A mobile lab robot carries crates on a raised, flat tray behind its arm. This is the tray's upper surface.

- It lies on an upright aluminium rim, 1.5 mm thick, that runs all the way round. The rim is 344 × 294 mm outside, with corners of 14 mm radius. Nothing supports the middle.
- It is joined to the rim for good, and the whole tray is then coated.
- Load: 100 N, from crates of 300 × 200 mm that are slid on and off by hand or by the arm.
- Sag under that load should stay below 3 mm.
- Hands and sleeves brush along its edge, so it may not be sharp.
- The robot is tight on weight.
- 100 a year, indoors.

Sag decides the thickness. Taken as a plate resting on its edges, 1.5 mm aluminium under an even 100 N sags 0.059 × q × 294⁴ / (E × t³) = 1.9 mm, with a stress near 14 MPa. One crate in the middle loads a smaller area and adds nearly half: about 2.7 mm and 20 MPa. That just meets the 3 mm without ribs, which would cost weight and welding.

I use 5052 sheet because it welds well to the aluminium rim. The stress is low enough that softening at the welds does no harm.

The outline repeats the rim's: 344 × 294 mm with 14 mm corners, so the two are flush outside. The weld goes inside, in short fillets between the sheet's underside and the rim: the chamfer leaves only 0.5 mm of upright edge, which a bead from outside would melt away. It is laser-cut, then the upper edge gets a 1 mm chamfer on the mill for hands and sleeves. The surface stays plain, so crates slide on from any side.

The part in CadQuery (millimetres):

```python
"""Tray top."""

import cadquery as cq

TRAY_X = 172
TRAY_Y0 = 10
TRAY_Y1 = 304
TRAY_Z1 = 314
TRAY_R = 14
TRAY_T = 1.5


def make_tray_top():
    return (
        cq.Workplane("XY")
        .workplane(offset=TRAY_Z1 - TRAY_T)
        .box(2 * TRAY_X, TRAY_Y1 - TRAY_Y0, TRAY_T, centered=(True, True, False))
        .edges("|Z")
        .fillet(TRAY_R)
        .faces(">Z")
        .edges()
        .chamfer(1)
    )


result = make_tray_top()
```
